The arms of a scissor lift swing on pins, each held between two of these parts. Half of them stand on the base, half hang under the deck.

Requirements, from the pin's axis:
- The mounting face lies 35 mm away; the part is welded to it. The arm's end has a 30 mm radius and swings between the two.
- The pin is 29.92 mm thick. Its head, 56 mm across, bears on one of the pair.
- An M6 screw through the head, 22 mm from the axis on the side away from the mounting face, keeps the pin from turning.
- A pair carries up to 6 kN, pressing or pulling.
- Twelve stand in one row, and their eyes must line up over about 2.8 m.
- Painted surroundings, greased pins.
- 24 per lift, 720 a year.

At 720 a year one lug for all places pays, so the outline is symmetrical and each lug has the thread, whether or not a pin head lies on it.

It is laser-cut from 12 mm S355. The head sets its size, not the load: a 32 mm radius round the eye leaves 4 mm beyond the head's rim. Beside the eye, 3 kN on (64 - 30.2) x 12 mm gives only 7 MPa. The outline runs down tangentially to a foot 100 mm long, which gives a long weld.

The eye is cut small, then reamed to 30.2 mm while the lug is loose. A straight bar through all twelve eyes sets the row in line for welding; the 0.28 mm of play round the pin takes up what the weld pulls. Eye and M6 thread are masked for painting.

The part in CadQuery (millimetres):

```python
"""Pivot lug."""

import math
import cadquery as cq

ROLLER_D = 70
PIN_D = 30
LUG_BORE = 30.2
PIN_LOCK = 7
LUG_T, LUG_FOOT, LUG_R = 12, 100, 32


def sin(degrees):
    return math.sin(math.radians(degrees))


def cos(degrees):
    return math.cos(math.radians(degrees))


def lock_r(d):
    """From a pin's axis to the screw that keeps it from turning."""
    return d / 2 + PIN_LOCK


LUG_LOCK = (0, ROLLER_D / 2 + lock_r(PIN_D))


def make_pivot_lug():
    """Stands on y = 0; base and deck take the same lug."""
    eye_y = ROLLER_D / 2
    x, y = LUG_FOOT / 2, 10
    # where the flank from the foot's corner touches the round eye
    a = math.degrees(math.atan2(y - eye_y, x) + math.acos(LUG_R / math.hypot(x, y - eye_y)))
    tx, ty = LUG_R * cos(a), eye_y + LUG_R * sin(a)
    return (
        cq.Workplane("XY")
        .moveTo(-x, 0)
        .lineTo(x, 0)
        .lineTo(x, y)
        .lineTo(tx, ty)
        .threePointArc((0, eye_y + LUG_R), (-tx, ty))
        .lineTo(-x, y)
        .close()
        .moveTo(0, eye_y)
        .circle(LUG_BORE / 2)
        .moveTo(*LUG_LOCK)
        .circle(6 / 2)
        .extrude(LUG_T)
    )


result = make_pivot_lug()
```
